A hydraulic cylinder has its oil reservoir in the gap between two upright tubes. This part closes the top of that gap.

- Outer tube: 60.3 mm outside diameter, 3.2 mm wall, cut square.
- Inner member: a steel neck, 47 mm in diameter, on the same axis. It rises 13 mm above the outer tube's end and carries the ram's gland.
- The top 5 mm of the neck must stay free for the gland's seat.
- The joint must be oil-tight for good and hold the neck central in the outer tube.
- The reservoir breathes through a separate vent, so there's no pressure to speak of.
- Both neighbours are mild steel, and the cylinder is painted after welding.
- Production: 2,000 a year.

With no pressure, the plate only has to seal and to keep the neck central. A flat ring does both, laser-cut from 4.76 mm S235, which welds readily to its neighbours.

The ring lies on the end of the outer tube rather than inside it. The tube's square end then sets its height, and no close fit with the tube's bore is needed. Its outside diameter equals the tube's 60.3 mm, so the outer seam runs round a flush joint.

The hole is 47.3 mm, which leaves 0.15 mm round the neck: enough to drop over it, and close enough to centre it before welding. The neck still stands about 8 mm above the ring, so there's room for a fillet weld below the gland's seat. The thickness gives both seams enough metal to avoid burning through.

CAD program (OpenSCAD, mm):

```openscad
// Closing plate.

$fn = 192;

T5 = 4.76;
TANK_D = 60.325;
NECK_D = 47;

eps = 0.01;

difference() {
    cylinder(h = T5, d = TANK_D);
    translate([0, 0, -eps])
        cylinder(h = T5 + 2 * eps, r = NECK_D / 2 + 0.15);
}
```
